In a palm-sized aircraft, a circuit board lies 2.1 mm above a soft pouch cell 14 mm wide and 21 mm long. Something between them has to push the board up against fixed stops, keep it there through hard landings, and hold the cell to the board so that both can be fitted as one. The cell's thickness may vary by some 0.3 mm, and its pouch must not be dented. One is used in each of 200,000 aircraft a year.

A spring that also sticks, and that spreads its force over a soft pouch, is a piece of adhesive foam. It is die cut from 3 mm sheet.

In the 2.1 mm gap it is squeezed by 0.9 mm, or 30%. A cell 0.3 mm thicker makes that 40%, and one 0.3 mm thinner leaves 20%, so the board is pressed against its stops in every case. Sheet 2 mm thick would not even fill the gap.

The pad measures 7 x 7 mm, well inside the cell's outline, so it bears on the flat of the pouch and stays off its edges. The corners are rounded to 1 mm.

The model, in OpenSCAD:

```openscad
// Cell pad.

$fn = 96;

pad_size = [7, 7, 3];
foam_corner_r = 1;

module rounded_rectangle(size, r) {
    offset(r = r)
        square([size[0] - 2 * r, size[1] - 2 * r], center = true);
}

linear_extrude(height = pad_size[2])
    rounded_rectangle(pad_size, foam_corner_r);
```
